Design the part that holds a 400 W servo in line with a ball screw at the end of a router's beam, 60 a year. The datum is the screw's axis at the beam's end face, which has a 44 mm bore on that axis and four M6 threads, 86 mm apart upright and 28 mm across, in 10 mm steel. The screw stands 16 mm out of the face, the servo's shaft is 30 mm long, and their ends must stay 4 mm apart inside a coupling 30 mm in diameter and 40 mm long, whose two clamping screws, 24 mm apart and 10.5 mm below the axis, are tightened from the front. The servo has a 60 mm flange, a 50 mm spigot 3 mm high and M5 holes on a 70 mm circle; its peak torque is 3.7 N·m, and a sheet cover stands 34.5 mm in front of the axis.

Alignment decides the form: two centring diameters, one for the beam and one for the servo, must share an axis. Both are cut on one block of 6061-T6, and the beam spigot is milled true to the servo's bore.

The length adds up from the shafts: 16 + 4 + 30 = 50 mm. Across, the block is 104 x 64 mm, which holds the upright screw pattern and leaves 2.5 mm to the cover.

A 44 mm spigot, 4 mm long, enters the beam. A 36 mm bore runs through, 3 mm clear of the coupling all round, and opens to 50 mm for 5 mm at the servo's end.

The four M6 screws sit in deep counterbores that leave 9 mm to clamp. Short screws then do, and their heads stay clear of the servo's flange. Two 8.5 mm holes from the front, 20 and 44 mm from the servo's face, let a key reach the coupling.

The model, in FreeCAD:

```python
"""X motor bracket. Its spigot centres it in the beam's end.

The origin is on the screw's axis at the servo's face; the beam's end face is at z = -50.
z points away from the beam, x up and y to the router's front, so that BACK is the front here.
"""

import math
import FreeCAD as App
import Part
from FreeCAD import Vector

UP = Vector(0, 0, 1)
BACK = Vector(0, 1, 0)
BOTH = (1, -1)
PITCH = {3: 0.5, 4: 0.7, 5: 0.8, 6: 1.0, 8: 1.25, 10: 1.5}
CLEAR = {3: 3.4, 4: 4.5, 5: 5.5, 6: 6.6, 8: 9.0}
SINK = {3: 6.0, 4: 8.0, 5: 9.5, 6: 11.0, 8: 14.0}
LEAD_IN = 0.5
SERVO_400 = {"spigot": 50, "circle": 70, "screw": 5}
X_BRACKET, X_BRACKET_HOLES = (104, 64, 50), (86, 28)
BRACKET_GRIP, X_SPIGOT, X_BRACKET_BORE = 9, (44, 4), 36
X_COUPLING = (30, 40, 4)


def grid(a, b):
    """The corners of a rectangle about the origin."""
    return [Vector(i * a / 2, j * b / 2, 0) for i in BOTH for j in BOTH]


def holes(d, depth, where, way=UP):
    """Cylinders to cut, from the points against way."""
    return [Part.makeCylinder(d / 2, depth, point, way * -1) for point in where]


def tapped(d, depth, where):
    """Blind threads, with the tap drill two pitches deeper."""
    return holes(d, depth, where) + holes(round(d - PITCH[d], 1), depth + 2 * PITCH[d], where)


def counterbored(d, depth, sink, where):
    return holes(CLEAR[d], depth, where) + holes(SINK[d], sink, where)


def servo_holes(servo):
    return grid(servo["circle"] / math.sqrt(2), servo["circle"] / math.sqrt(2))


def lead_in(d):
    return Part.makeCone(d / 2, d / 2 + LEAD_IN, LEAD_IN, Vector(0, 0, -LEAD_IN))


def servo_seat(servo, depth):
    """The bore for a servo's spigot, under its flange on z = 0."""
    return holes(servo["spigot"], depth, [Vector()]) + [lead_in(servo["spigot"])]


(w, h, length), (spigot, reach) = X_BRACKET, X_SPIGOT
screws = grid(*X_BRACKET_HOLES)

body = Part.makeBox(w, h, length, Vector(-w / 2, -h / 2, -length))
uprights = [e for e in body.Edges if abs(e.CenterOfMass.z + length / 2) < 0.01]
body = body.makeFillet(5, uprights)

boss = Part.makeCylinder((spigot - 0.04) / 2, reach, Vector(0, 0, -length - reach))
rim = [e for e in boss.Edges if abs(e.CenterOfMass.z + length + reach) < 0.01]
boss = boss.makeChamfer(LEAD_IN, rim)

part = body.fuse(boss).removeSplitter()

cuts = holes(X_BRACKET_BORE, length + reach, [Vector()])
cuts += servo_seat(SERVO_400, 5)
cuts += counterbored(6, length, length - BRACKET_GRIP, screws)
cuts += tapped(SERVO_400["screw"], 12, servo_holes(SERVO_400))
cuts += holes(8.5, h / 2, [Vector(-0.35 * X_COUPLING[0], h / 2, -z) for z in (20, 44)], BACK)  # for the coupling's key
for tool in cuts:
    part = part.cut(tool)

result = part.removeSplitter()
Part.show(result)
```
